Ten 25 mm glass tubes, with 42 mm of liquid and glass to heat, are heated evenly in this block to 150 °C at most; 300 a year. From the centre of its underside, magnets spin at x = 0, ±40, ±80 and y = ±14, their tops at z = −0.7, and must be as near the tubes as possible. Two strip heaters, 205 × 38 × 3 mm, lie on the long sides, centred at z = 22, with M3 screws at x = ±20, ±60 and ±96. Posts take M3 screws at (±60, ±17) and an M4 earth screw goes at (98, −17). Two 6 × 30 mm probes enter from below at (±20, −14), and a 3 mm thermometer from above. A cover at z = 50.8, with a 209 × 58 mm window, squeezes a 6 mm spill seal to 4.5 mm on the block. Between linings there is 69.6 mm of width.

Even heat points to aluminium. It is milled from 6061 and coated against spills, with the heater faces and earth point left bare.

The body is 206 × 57 × 49 mm. Bores of 25.5 mm leave 0.25 mm round the glass and go 48 mm deep. The 1 mm floor puts the magnets 1.7 mm from the tube, and has to be milled with light cuts.

Metal is thin across the rows, 2.5 mm between bores and 1.75 mm to the heater faces. The 14.5 mm webs between columns therefore take the probes, the posts' threads and most heater screws. The probes' set screws enter from the back and end below the surface, so the heater lies flat over them.

A ledge 216 × 65 mm, with its top at z = 46.3, carries the seal. A 4 mm well, 35 mm deep, takes the thermometer.

CAD program (CadQuery, mm):

```python
"""Block."""

import math

import cadquery as cq

SIDES = (-1, 1)
SHEET_T = 1.2
BLOCK_EARTH = (98, -17)
COVER_T = SHEET_T
Z_TOP = 140
BLOCK_L, BLOCK_W, BLOCK_H, Z_BLOCK = 206, 57, 49, 88
PITCH_X, PITCH_Y, COLUMNS = 40, 28, 5
STATIONS = [((i - COLUMNS // 2) * PITCH_X, s * PITCH_Y / 2) for s in SIDES for i in range(COLUMNS)]
BORE_D, BORE_DEPTH, LEAD_IN = 25.5, 48, 0.5  # for 24 and 25 x 150 reaction tubes
WELL_AT, WELL_D, WELL_DEPTH = (-98, PITCH_Y / 2), 4, 35  # thermometer well
SEAL_T, SEAL_SQUEEZE = 6, 1.5  # the cover presses a seal on the block's eaves, so a spill stays on top
EAVES, EAVES_T = (216, 65, 3), 3  # length, width, corner radius
EAVES_H = Z_TOP - COVER_T - SEAL_T + SEAL_SQUEEZE - Z_BLOCK
HEATER_Z = 22
HEATER_SCREWS = [s * x for x in (PITCH_X / 2, 1.5 * PITCH_X, 96) for s in SIDES]
PROBES = [(s * PITCH_X / 2, -PITCH_Y / 2) for s in SIDES]  # in the webs between the back row's bores
PROBE_D = 6
PROBE_PLAY = 0.1
PROBE_DEPTH = 31.5
GRUB_Z = 10
BLIND = {3: (7.5, 9.5), 4: (9, 11.5)}  # depths of thread and drill in blind holes
POSTS = [(s * 1.5 * PITCH_X, t * 17) for s in SIDES for t in SIDES]


def turned(profile):
    """A solid of revolution about z from (radius, z) corners."""
    return cq.Workplane("XZ").polyline(profile).close().revolve(360, (0, 0, 0), (0, 1, 0))


def blind_hole(d, depth, thread=0, thread_depth=0):
    """The room of a drilled hole that runs down from z = 0, with its thread and the drill's point."""
    tapped = [(thread / 2, 0), (thread / 2, -thread_depth), (d / 2, -thread_depth)] if thread else [(d / 2, 0)]
    return turned([(0, 0), *tapped, (d / 2, -depth), (0, -depth - d / 2 / math.tan(math.radians(70)))])


def tapped_hole(m):
    return blind_hole({3: 2.5, 4: 3.3}[m], BLIND[m][1], m, BLIND[m][0])


length, width, corner = EAVES
eaves = (
    cq.Workplane("XY", origin=(0, 0, EAVES_H - EAVES_T))
    .rect(length, width)
    .extrude(EAVES_T)
    .edges("|Z")
    .fillet(corner)
)

block = (
    cq.Workplane("XY")
    .box(BLOCK_L, BLOCK_W, BLOCK_H, centered=(True, True, False))
    .union(eaves)
    .faces(">Z")
    .workplane(origin=(0, 0, BLOCK_H))
    .pushPoints(STATIONS)
    .cskHole(BORE_D, BORE_D + 2 * LEAD_IN, 90, BORE_DEPTH)
)
block = block.cut(blind_hole(WELL_D, WELL_DEPTH).translate((*WELL_AT, BLOCK_H)))

probe_hole = blind_hole(PROBE_D + PROBE_PLAY, PROBE_DEPTH).rotate((0, 0, 0), (1, 0, 0), 180)
for x, y in PROBES:
    block = block.cut(probe_hole.translate((x, y, 0)))
    block = block.cut(cq.Workplane("XZ", origin=(x, y, GRUB_Z)).circle(2).extrude(BLOCK_W / 2))

for s in SIDES:
    heater_hole = tapped_hole(3).rotate((0, 0, 0), (1, 0, 0), -90 * s)
    for x in HEATER_SCREWS:
        block = block.cut(heater_hole.translate((x, s * BLOCK_W / 2, HEATER_Z)))

for points, m in (([BLOCK_EARTH], 4), (POSTS, 3)):
    screw_hole = tapped_hole(m).rotate((0, 0, 0), (1, 0, 0), 180)
    for x, y in points:
        block = block.cut(screw_hole.translate((x, y, 0)))

result = block
```
